A water monitor pans round this fixed, hollow post, which also brings in the water. Heights are from the supply flange's face.

- Base flange: bore 82 mm up to 23 mm, with a recess 88.2 mm wide and 4 mm deep underneath; key 5 × 5 × 16 mm.
- An O-ring 66 × 3 mm seals against the supply flange.
- Stop ring from 27 to 50 mm and worm wheel from 50 to 64 mm, of 78.13 and 78 mm bore, put on from above; one key 5 × 5 × 36 mm drives both.
- Two rows of 5 mm balls on a 75.8 mm circle, at 74 and 83 mm, in a ring of 76 mm bore.
- Rubber seals slide on a 74 mm diameter from 87.5 to 103.5 mm.
- 1,200 L/min of fresh water at no more than 8 m/s; lift 5.2 kN at test; jet force 800 N at 330 mm; a person's pull of 500 N at the nozzle, up to 712 mm high or 424 mm off the axis.
- 400 needed yearly.

Balls and seals both run directly on this post, so it is 420 stainless, turned, milled, hardened and ground. The steel suits fresh water.

The diameters shrink upward, 82.06, 78.09, 75.6 and 74 mm, so each ring passes over the steps above its own seat. The first two include 0.06 and 0.09 mm of shrink. The 88 mm head underneath hooks into the flange and takes the lift. Its face holds the O-ring groove, whose inner wall stretches the ring slightly so that it stays in during mounting.

A 60 mm bore gives 0.02 / 0.00283 = 7.1 m/s. It leaves 5.3 mm of wall behind the ball grooves and 6 mm under the long keyway. At the lower row a pull on the raised nozzle bends the post with 500 × 0.638 = 319 N m, about 19 MPa at the groove, so the grooves and keyways set the wall, not strength.

The model, in CadQuery:

```python
"""Inlet spigot."""

import math
import cadquery as cq

BALL = 5
RACE_R, RACE_PLAY = 2.7, 0.02  # a race is two arcs that meet the ball at 45 degrees
RACE_SHIFT = (RACE_R - BALL / 2 - RACE_PLAY) * math.sqrt(0.5)  # of each arc's centre from the ball's, both ways
RACE_DEEP = math.sqrt(RACE_R ** 2 - RACE_SHIFT ** 2) - RACE_SHIFT
LAND_GAP = 0.2  # a side, between a land and its race ring
SHRINK, FLANGE_SHRINK = 0.09, 0.06  # interference of the wheels and of the base flange
SEAL_CORD = 3
STILL_SQUEEZE = 0.2
GROOVE_WIDE = 1.35  # groove width in cords
SEAL_LAND = 16
WHEEL_WIDE = 14
KEY_W = 5
KEY_IN_SHAFT = 3
PAN_KEY_L = 36
FLANGE_HUB_TOP = 23
FLANGE_KEY_L = 16  # takes the pan torque
WATERWAY, SPIGOT_FIT = 60, 82
SPIGOT_HEAD, SPIGOT_HEAD_T = 88, 4  # sunk flush in the flange's face: it takes the water's lift
INLET_RING = 66  # the O-ring in that head, which seals on the supply flange
PAN_SEAT, PAN_RACE, PAN_SEAL = 78, 76, 74  # the spigot's steps: wheel, race ring, seal land
PAN_RING_END = 87.5
PAN_ROWS = (74, 83)
SPIGOT_TOP = PAN_RING_END + SEAL_LAND
WORM_Z = 57
STOP_RING_Z = 27


def half_section(points):
    section = cq.Workplane("XZ").moveTo(*points[0])
    for p in points[1:]:
        if len(p) == 3:
            section = section.radiusArc(p[:2], p[2])
        else:
            section = section.lineTo(*p)
    return section.close()


def race(bore, z):
    """Ball groove in a land; z rises."""
    r, middle = bore / 2 - LAND_GAP, ball_circle(bore)
    half = math.sqrt(RACE_R ** 2 - (LAND_GAP / 2 + RACE_SHIFT) ** 2) - RACE_SHIFT
    return [(r, z - half), (middle - RACE_DEEP, z, RACE_R), (r, z + half, RACE_R)]


def ball_circle(bore):
    return bore / 2 - LAND_GAP / 2


def face_groove(bore, cord):
    """Inner radius, width and depth. The ring is stretched onto the inner wall, and stays there."""
    return (bore + 1) / 2, round(GROOVE_WIDE * cord + 0.01, 1), (1 - STILL_SQUEEZE) * cord


INLET_GROOVE = face_groove(INLET_RING, SEAL_CORD)
WHEEL_HIGH = WORM_Z + WHEEL_WIDE / 2
PAN_KEY_Z = (STOP_RING_Z + WHEEL_HIGH) / 2  # one key drives stop ring and wheel


def spigot_outline():
    head, fit, seat, land, seal = SPIGOT_HEAD / 2, (SPIGOT_FIT + FLANGE_SHRINK) / 2, (PAN_SEAT + SHRINK) / 2, PAN_RACE / 2 - LAND_GAP, PAN_SEAL / 2
    return [(head - 0.3, 0), (head, 0.3), (head, SPIGOT_HEAD_T), (fit, SPIGOT_HEAD_T), (fit, FLANGE_HUB_TOP), (fit - 0.25, FLANGE_HUB_TOP + 1), (fit - 0.25, STOP_RING_Z),
            (seat, STOP_RING_Z), (seat, WHEEL_HIGH - 0.5), (land, WHEEL_HIGH + 2), *[p for z in PAN_ROWS for p in race(PAN_RACE, z)],
            (land, PAN_RING_END - 1.3), (seal, PAN_RING_END - 0.5), (seal, SPIGOT_TOP - 2), (seal - 0.7, SPIGOT_TOP)]


def face_ring_room(inner, wide, deep):
    """The sealing face is at z = 0 and looks down."""
    return cq.Workplane("XY").circle(inner + wide).circle(inner).extrude(deep)


def keyway(plane, length):
    """The plane lies in the keyway's floor."""
    return cq.Workplane(plane).slot2D(length, KEY_W).extrude(KEY_W)


PAN_KEY = cq.Plane((PAN_SEAT / 2 - KEY_IN_SHAFT, 0, PAN_KEY_Z), (0, 0, 1), (1, 0, 0))
FLANGE_KEY = cq.Plane((SPIGOT_FIT / 2 - KEY_IN_SHAFT, 0, (SPIGOT_HEAD_T + FLANGE_HUB_TOP) / 2), (0, 0, 1), (1, 0, 0))

spigot = (
    half_section([(WATERWAY / 2, 0), *spigot_outline(), (WATERWAY / 2, SPIGOT_TOP)])
    .revolve(360, (0, 0, 0), (0, 1, 0))
    .cut(face_ring_room(*INLET_GROOVE))
    .cut(keyway(PAN_KEY, PAN_KEY_L))
    .cut(keyway(FLANGE_KEY, FLANGE_KEY_L))
)

result = spigot
```
